A centrifuge's keys and display sit behind one printed film, and its knob in front of it. This part is the flat, rigid base for the film and carries the circuit board. Places are (across, up the slope) from its middle.

- It lies on a plastic cover, on a flat area of 410 × 100 mm. The cover's opening is 278 mm wide and runs from -39 to 37 mm up the slope.
- The film measures 297 × 83 mm. Nothing may show through it.
- A clear pane of 202 × 22 × 2 mm sits flush under the film at (-32, 5).
- Key stems, 3.5 mm thick, pass at 33.5 mm pitch from (-117, -23) to (50.5, -23), and at (122, -23), (122, 1.5) and (122, 26). The knob's bush, 7 mm thick, passes at (89, 5).
- The board, 272 × 70 mm, lies 10 mm behind the front face. Keys take 4 N.
- The cover has holes for M3 at (±145, ±28).
- Hands are wet, and cleaning is with ethanol.
- 1,500 a year.

The film needs a smooth face, and the board needs firm support behind it. I use a flat sheet of 5052 aluminium, laser-cut and painted. It is 2 mm thick, like the pane, so the two make one level surface for the film.

At 302 × 88 mm it overlaps the cover's opening by 12 mm at the ends and by about 5 mm below and 7 mm above. It also stands 2.5 mm out all round the film, which protects the film's edge from being peeled by a cloth.

Screw heads would show as bumps. Instead, four studs and six board spacers are pressed into 3 mm and 4.2 mm holes and end level with the front. The spacers stand in two rows at ±30 mm, the lower one among the keys, where the board is pushed.

The pane's cut-out has 0.2 mm of play at each side. Keys and knob share one hole size, 8 mm, so the stems clear the edge by more than 2 mm and cannot rub.

The model, in OpenSCAD:

```openscad
// Panel.

$fn = 96;

PANEL_SIZE = [302, 88];
PANEL_R = 1.5;
PANEL_T = 2;
DISPLAY_AT = [-32, 5];
PANE = [202, 22];
ENCODER_BUSH = 7;
KEYS = [
    for (k = [0:5]) [-117 + 33.5 * k, -23],
    for (k = [0:2]) [122, -23 + 24.5 * k]
];
KNOB_AT = [89, 5];
STANDOFFS = [for (u = [-100, 0, 100], v = [-30, 30]) [u, v]];
PANEL_STUDS = [for (u = [-145, 145], v = [-28, 28]) [u, v]];

// Round holes of diameter d at the given places.
module holes(d, places) {
    for (p = places)
        translate(p) circle(d = d);
}

module panel() {
    linear_extrude(PANEL_T)
        difference() {
            offset(r = PANEL_R)
                square([PANEL_SIZE[0] - 2 * PANEL_R, PANEL_SIZE[1] - 2 * PANEL_R], center = true);
            translate(DISPLAY_AT)
                square([PANE[0] + 0.4, PANE[1] + 0.4], center = true);
            holes(ENCODER_BUSH + 1, concat([KNOB_AT], KEYS));
            holes(4.2, STANDOFFS);
            holes(3, PANEL_STUDS);
        }
}

panel();
```
